- End plate of a unicycle pedal; there is one at each end. It carries the foot's load from two tread rods to the pedal's bearing.
- Centre: fits tightly on a bearing cup's knurled 23 mm spigot and stops against a 25.5 mm shoulder.
- Rods: one each side, 25 mm from the centre. Each has an M5 end and a 7 mm shoulder that bears on the plate; an M5 nut, 8 mm across flats, clamps it from outside.
- 80,000 a year.
- The spigot stands 6 mm out from the shoulder, and 4 mm of it must stay free beyond the plate.
- Load: 500 N on each rod, across the rod and at right angles to the line between the rods.
- Exposed to rain, kicks and falls.

All the interfaces lie in one plane, so this is a flat blank that a compound die cuts in one stroke, holes included. That suits 80,000 a year. Leaving 4 mm of the spigot free sets the thickness at 2 mm.

The load acts in the plane of the plate, where thin sheet is stiff. Each 13 mm wide ear carries 500 N x 9 mm = 4.5 Nm where it meets the central disc. On 56 mm³ that is 80 MPa, low for S355, which leaves a reserve for falls.

The 32 mm disc leaves a ring 4.5 mm wide round a 22.92 mm hole, 0.08 mm under the spigot's size for a press fit over its knurl. Radii of 8 mm blend the ears into the disc. The rod holes are 5.3 mm, with 3.8 mm of steel beyond them. The plate is tumbled and chromed.

The part in FreeCAD (millimetres):

```python
"""Pedal plate."""

import FreeCAD as App
import Part
from FreeCAD import Vector

PLATE_T = 2
PLATE_D = 32
EAR_W = 13
EAR_R = 4
EAR_ROOT_R = 8
ROD_X = 25
ROD_HOLE = 5.3
CUP_SPIGOT_D = 23
PLATE_GRIP = 0.08
RODS = [(ROD_X, 0), (-ROD_X, 0)]


def upright_edges(shape):
    return [e for e in shape.Edges if e.BoundBox.ZLength > PLATE_T / 2]


ear_l = 2 * ROD_X + EAR_W
ears = Part.makeBox(ear_l, EAR_W, PLATE_T, Vector(-ear_l / 2, -EAR_W / 2, 0))
ears = ears.makeFillet(EAR_R, upright_edges(ears))

plate = Part.makeCylinder(PLATE_D / 2, PLATE_T).fuse(ears).removeSplitter()
roots = [e for e in upright_edges(plate) if abs(e.CenterOfMass.x) < PLATE_D / 2]
plate = plate.makeFillet(EAR_ROOT_R, roots)

holes = [Part.makeCylinder((CUP_SPIGOT_D - PLATE_GRIP) / 2, PLATE_T)]
for x, y in RODS:
    holes.append(Part.makeCylinder(ROD_HOLE / 2, PLATE_T, Vector(x, y, 0)))
plate = plate.cut(holes)

result = plate
Part.show(result)
```
